On an underwater track drive, this pulley takes 1.5 N m, 2.3 N m at peak, from a shaft at 90 rpm and turns a 40-tooth wheel at about 40 rpm through a 9 mm wide belt of 5 mm round-tooth pitch. The 8 mm shaft has a 3 × 16 mm cross pin; from the pin's axis, the shaft's full 8 mm begins 3 mm inboard, a retaining clip sits 11.2 mm outboard, and the belt runs from 0.5 mm inboard to 8.5 mm outboard. The wheel's flange guides the belt on the inboard side only, a steel frame with a 37 mm hole begins 10.5 mm outboard, and 2,400 pulleys are needed a year.

The speeds ask for 40 × 40 / 90, so 18 teeth, on a pitch diameter of 28.6 mm. I mould it in acetal, which runs wet without rusting and needs no cutting of teeth.

The pin drives it through a slot in the inboard face, 4.6 mm deep. At peak each end of the pin presses with about 190 N. The pin is round and the slot's wall flat, so at first they touch only along a line 4 mm long, and the acetal yields there, at about 65 MPa. It beds in until the contact is some 0.7 mm wide, a dent of about 0.05 mm, which only adds a little backlash. The slot is 17 mm long and closed at both ends, so the pin can't work its way out. The clip keeps the pulley on the pin.

One flange is enough, on the outboard side, since the wheel guards the other. At 33.5 mm across it turns inside the frame's hole with 1.7 mm to spare.

The body is cored from the outboard face to keep its walls even. Beside the pin slot the coring stops short and leaves 2.2 mm of wall on each side. The deeper pockets begin 7 mm from the inboard face, where the hub is 13.2 mm across on the outboard side. At the pockets' floor I make it 13.4 mm across, so that with 1° of draft it is still 13.24 mm at that level and the core draws outboard freely. With 13.2 mm at the floor it would be down to 13.04 mm there, and a 0.08 mm step would catch the core.

The part in FreeCAD (millimetres):

```python
"""Drive pulley. z = 0 is its inboard face, 3 mm inboard of the cross pin's axis; z points outboard."""

import math
import FreeCAD as App
import Part
from FreeCAD import Vector

DRAFT = 0.6  # degrees
BELT_PITCH = 5
BELT_LAND = 0.57
BELT_TOOTH_R = 1.5
BELT_TOOTH_AT = 1.1
PULLEY_TEETH = 18
PULLEY_R = PULLEY_TEETH * BELT_PITCH / (2 * math.pi)
PULLEY_X, PULLEY_L = 176, 14
PIN_X, PIN_D, PIN_L = 179, 3, 16


def half_section(*points):
    """A half section (radius, height) to revolve about z."""
    corners = [Vector(x, 0, z) for x, z in points]
    return Part.Face(Part.makePolygon(corners + corners[:1]))


def pin(d, z0, z1, x=0, draft=DRAFT):
    """A boss or core pin, d across at z0, that tapers toward z1."""
    tip = d / 2 - abs(z1 - z0) * math.tan(math.radians(draft))
    return Part.makeCone(d / 2, tip, abs(z1 - z0), Vector(x, 0, z0), Vector(0, 0, z1 - z0))


def rectangle(length, width, r, z):
    """A centred rectangle at height z, with round corners if r is not 0."""
    x, y = length / 2 - r, width / 2 - r
    corners = [Vector(x, y, z), Vector(-x, y, z), Vector(-x, -y, z), Vector(x, -y, z)]
    if not r:
        return Part.makePolygon(corners + corners[:1])
    arcs = [Part.makeCircle(r, c, Vector(0, 0, 1), 90 * k, 90 * k + 90) for k, c in enumerate(corners)]
    edges = []
    for k, arc in enumerate(arcs):
        following = arcs[(k + 1) % 4]
        edges += [arc, Part.makeLine(arc.Vertexes[-1].Point, following.Vertexes[0].Point)]
    return Part.Wire(edges)


def pad(length, width, r, z0, z1, draft=DRAFT):
    """A pad, rib or pocket with round corners, of that size at z0, that tapers toward z1."""
    less = abs(z1 - z0) * math.tan(math.radians(draft))
    wires = [
        rectangle(length - 2 * inset, width - 2 * inset, max(r - inset, r / 2), z)
        for z, inset in ((z0, 0), (z1, less))
    ]
    return Part.makeLoft(wires, True, True)


def belt_grooves(teeth, z0, z1):
    """HTD 5M grooves, cored from z0."""
    r = teeth * BELT_PITCH / (2 * math.pi) - BELT_TOOTH_AT + 0.1
    groove = pin(2 * BELT_TOOTH_R + 0.55, z0, z1, r)
    return [groove.rotated(Vector(0, 0, 0), Vector(0, 0, 1), k * 360 / teeth) for k in range(teeth)]


r, teeth = PULLEY_R - BELT_LAND, PULLEY_L - 2
section = half_section((4.05, 0), (r - 0.13, 0), (r, teeth), (r + 3, teeth), (r + 3, PULLEY_L), (9.8, PULLEY_L), (9.7, 7), (6.6, 7), (6.5, PULLEY_L), (4.05, PULLEY_L))
pulley = section.revolve(Vector(0, 0, 0), Vector(0, 0, 1), 360)
pulley = pulley.cut(belt_grooves(PULLEY_TEETH, 0, teeth)).removeSplitter()
pulley = pulley.cut(pad(PIN_D + 0.15, PIN_L + 1, 0.5, 0, PIN_X - PULLEY_X + PIN_D / 2 + 0.1))  # the cross pin's slot

core = pin(19.4, 7, 2.5, draft=1).cut(pin(13.4, 2.5, 7, draft=1))  # at z = 7 the hub is no thinner than above, so the core draws
core = core.rotated(Vector(0, 0, 0), Vector(0, 0, 1), 90)  # puts the cones' seams inside the ribs
pulley = pulley.cut(core.cut(pad(7.6, 30, 0, 2.5, 7)))

result = pulley
Part.show(result)
```
